Cover for three power terminals of a 480 V soft starter. One sits on top, the same part turned 180° below, so 40,000 a year. Datum: middle of the cabinet plate, X right, Y up, Z outwards, mm, for the top one.

Terminals at X 0 and ±14.5: steel clamps 12 wide, Y 117.5 to 129.5. Their M4 screws, at Y 125, have 8 mm pan heads between Z 115 and 118.1, domed from about Z 116.9 up. They turn in place under a 6 mm screwdriver and must never fall out.

Copper bars: front Z 103, ends turned up to Z 107.5, finishing at Y 133.6.

The base's seat lies at Z 86.8 and ends at Y 135.5. At each terminal a post 12 wide stands on it up to Z 103, Y 129.75 to 135.5. The wire comes in along Y through a slot in the post, 5.4 wide and open from Z 95.7 to the post's top, which this cover arches over. The housing walls, Y 111 to 113.5, leave an opening 45.9 wide from Z 100 to 123.2 and are closed after this part is in. Wires tug at it.

Finger-safe from the front. 6 kV impulse needs 5.5 of air between phases.

Neighbouring clamps are only 14.5 - 12 = 2.5 mm apart, and 6 kV asks for 5.5 mm of air. So a wall 2 mm thick at its root stands between the phases and reaches back to Z 87, just short of the base's seat. Two more walls close the sides.

Each screw is reached through a hole that tapers from 7.4 mm to about 6.9 mm. A 6 mm screwdriver passes and the 8 mm head does not, so the screw stays in. A collar behind the front plate carries the hole down to the head.

The block needs no screws of its own. Its foot is 50.5 mm wide and sits inside the housing walls, whose opening is 45.9 mm, so 2.3 mm on each side holds it against a tug.

It is injection moulded in PA6-GF30, flame-retardant and stiff beside clamps that warm up under load. All walls run from front to back, so the mould opens without slides.

The part in CadQuery (millimetres):

```python
"""Terminal block."""

from math import radians, tan
import cadquery as cq

HEIGHT = 275
END = 113.5
SEAM = 100
DRAFT = 0.5
PLAY = 0.2
BASE_WALL = 2.5
POLE_PITCH, BLOCK_W, BLOCK_Z, CLAMP_Y, TOOL_HOLE = 14.5, 45.5, (87, 123), 125, 7.4
BLOCK_WALL, ROOF, KEEPER, ENTRY_W, ARCH_TOP = 2, 135.5, 3.2, 5.4, 112
POLES = [-POLE_PITCH, 0, POLE_PITCH]
CAGE_Y = (-7.5, 4.5)
MOUTH = 130
BAR_LIP_H = 6.5
BAR_LIP_R = 1.6
BAR_T = 2
BAR_HIGH = 101
BAR_END = MOUTH + BAR_LIP_R + BAR_T


def pad(width, y, z, draft=DRAFT, count=1):
    """A rectangle drawn at z[0] and extruded to z[1], narrowing by the draft."""
    return (
        cq.Workplane("XY", origin=(0, sum(y) / 2, z[0]))
        .rarray(POLE_PITCH, 1, count, 1)
        .rect(width, y[1] - y[0])
        .extrude(z[1] - z[0], taper=draft)
    )


def pegs(d, z, draft):
    """A circle at each pole, drawn at z[0] and extruded down to z[1], narrowing by the draft."""
    height = z[0] - z[1]
    cone = cq.Solid.makeCone(
        d / 2, d / 2 - height * tan(radians(draft)), height, cq.Vector(0, 0, z[0]), cq.Vector(0, 0, -1)
    )
    return cq.Workplane("XY").pushPoints([(x, CLAMP_Y) for x in POLES]).eachpoint(lambda loc: cone.moved(loc))


def entries(width, z, depth):
    """Rounded openings at the poles, cut down into the roof."""
    return (
        cq.Workplane("XZ", origin=(0, ROOF + 1, 0))
        .pushPoints([(x, sum(z) / 2) for x in POLES])
        .rect(width, z[1] - z[0])
        .extrude(depth + 1)
        .edges("|Y")
        .fillet(2)
    )


back, front = BLOCK_Z
inner, foot, shelf, over_bar = front - BLOCK_WALL, END - 5.5, CLAMP_Y + CAGE_Y[0] - 0.3, BAR_HIGH + BAR_T + PLAY

# bevel along the front edge
bevel = (
    cq.Workplane("YZ")
    .polyline([(ROOF - 1.5, front), (HEIGHT / 2, inner), (HEIGHT / 2, front)])
    .close()
    .extrude(BLOCK_W / 2, both=True)
)

terminal = (
    pad(BLOCK_W, (foot, ROOF), (inner, front), draft=0)
    # side walls and phase barriers
    .union(pad(BLOCK_WALL, (END + 0.5, HEIGHT / 2), (inner, back), count=4))
    .union(pad(BLOCK_WALL, (foot, END + 2), (inner, SEAM), count=4))
    .union(pad(BLOCK_WALL, (ROOF, HEIGHT / 2), (inner, front), draft=0, count=4))
    .cut(bevel)
    .union(pad(BLOCK_W - 1, (BAR_END + PLAY, ROOF), (inner, over_bar)))
    .union(pad(BLOCK_W - 1, (shelf - BLOCK_WALL, shelf), (inner, over_bar)))  # shelf under the cages
    .union(pad(BLOCK_W + 5, (foot, END - BASE_WALL - PLAY), (inner, over_bar)))  # foot inside the housings
    .union(pegs(TOOL_HOLE + 2.6, (inner, inner - KEEPER), DRAFT))  # keeps the screw captive
    .cut(pegs(TOOL_HOLE, (front, inner - KEEPER), 3))
    # the entry's arch is open as far as the bar's lip stands behind it
    .cut(entries(ENTRY_W, (SEAM, ARCH_TOP), 0.7))
    .cut(entries(ENTRY_W - 0.4, (SEAM, BAR_HIGH + BAR_LIP_H), 3))
)

result = terminal
```
